Winding this piece spreads a flood barrier: it draws two nuts together, and must hold them there without a lock. The nuts are 1/2-10 Acme with a 10.2 mm bore, the upper one left hand and the lower right hand. From the middle of the screw, each travels between 23.5 and 158.5 mm. At the inner end of that travel each must stop against the screw, on a face 7.5 mm nearer the middle than the nut's centre and inside a 15 mm recess. Drive heads with a 10 mm bore sit from 166 to 203 mm at both ends, each held by two 3.969 mm cross pins at 190 and 197.5 mm. The user turns one head with up to 40 Nm, which puts 15.4 kN of tension between the nuts. Conditions are damp, and the thread is greased. Yearly need: 2,000.

Opposite threads on one bar draw both nuts in at once. The single-start thread has a lead of 2.54 mm and a lead angle of 4°, so it holds itself down to a friction of about 0.07.

A plain 12.7 mm band, 32 mm long, stays in the middle; its ends stop the nuts at 23.5 mm. They meet only each nut's last thread, so this stop must not be forced. Beside it, 4 mm grooves give each cut thread a run-out. The threads end at 166 mm, where the heads begin.

The ends are 9.9 mm, under the thread's 10.0 mm root, so the nuts pass over them and the heads slip on. Two cross holes at each end take the pins.

The grooves, also 9.9 mm, see 15,400 / 77 = 200 MPa of tension, and the driven end about 210 MPa of shear from 40 Nm, with more at its pin holes. I turn it from 42CrMo4 bar pre-hardened to 30 HRC, cut the threads against the tailstock and zinc plate it.

CAD program (FreeCAD, mm):

```python
"""Lead screw. The upper half and its mirror image, which has the other hand."""

import FreeCAD as App
import Part
from FreeCAD import Vector
from math import hypot, radians, sqrt, tan

ARM_L = 145
EYE_R = 12.75
MODULE = 2.5
TEETH = 13
PITCH_R = MODULE * TEETH / 2
TIP_R = PITCH_R + MODULE
EYE = (ARM_L, EYE_R - TIP_R)
PIVOT_AT = 29
THREAD_D, SPINDLE_HALF, BAND, THREAD_CHAMFER = 12.7, 203, 32, 0.8
LEAD = 2.54
THREAD_DEEP = 1.35
THREAD_TIP = 1
THREAD_ANGLE = 29
HEAD_H = 19
HEAD_BORE = 10
HEAD_PIN_D = 3.969
HEAD_PINS_AT = (6, 13.5)
RELIEF = 4  # each cut thread ends in a groove beside the plain band
ROOT_D, HEAD_AT, END_D = THREAD_D - 2 * THREAD_DEEP, SPINDLE_HALF - HEAD_H, HEAD_BORE - 0.1
STOP_SEAT_AT = 7.5
THREAD_END = PITCH_R + sqrt(hypot(*EYE) ** 2 - PIVOT_AT ** 2) + STOP_SEAT_AT  # with the barrier closed, the nuts seat on the inner ends of the drive heads, so that the screw is never a strut
NECK_L = HEAD_AT - THREAD_END


def thread_turns(floor, way, first, count, lefthand):
    """Turns of the Acme groove about z. It opens from the radius floor outward (way 1) or inward (-1), and crosses +x at z = first."""
    deep = THREAD_DEEP + 0.2
    mouth = THREAD_TIP / 2 + deep * tan(radians(THREAD_ANGLE / 2))
    profile = Part.makePolygon([
        Vector(floor, 0, -THREAD_TIP / 2),
        Vector(floor + way * deep, 0, -mouth),
        Vector(floor + way * deep, 0, mouth),
        Vector(floor, 0, THREAD_TIP / 2),
        Vector(floor, 0, -THREAD_TIP / 2),
    ])
    helix = Part.makeLongHelix(LEAD, count * LEAD, floor, 0, lefthand)
    groove = Part.Wire(helix).makePipeShell([profile], True, True)
    return groove.translated(Vector(0, 0, first))


def chamfered_rod(diameter, bottom, length, chamfer):
    """Rod along z, chamfered at its upper end."""
    rod = Part.makeCylinder(diameter / 2, length, Vector(0, 0, bottom))
    rim = [e for e in rod.Edges if e.CenterOfMass.z > bottom + length - 0.01]
    return rod.makeChamfer(chamfer, rim)


start = BAND / 2 + RELIEF
screw = chamfered_rod(THREAD_D, start, THREAD_END - start, THREAD_CHAMFER)
screw = screw.rotated(Vector(0, 0, 0), Vector(0, 0, 1), 90)  # keeps the seam clear of the joints between turns
screw = screw.cut(thread_turns(ROOT_D / 2, 1, LEAD, int(THREAD_END / LEAD) + 1, True))

band = Part.makeCylinder(THREAD_D / 2, BAND, Vector(0, 0, -BAND / 2))
relief = Part.makeCylinder(END_D / 2, 2 * start, Vector(0, 0, -start))
head = chamfered_rod(END_D, THREAD_END, NECK_L + HEAD_H, 0.5)
pins = [
    Part.makeCylinder(HEAD_PIN_D / 2, 2 * THREAD_D, Vector(-THREAD_D, 0, HEAD_AT + z), Vector(1, 0, 0))
    for z in HEAD_PINS_AT
]

upper = screw.fuse(head.cut(pins))
lower = upper.mirror(Vector(0, 0, 0), Vector(0, 0, 1))
result = band.fuse(relief).fuse([upper, lower])
Part.show(result)
```
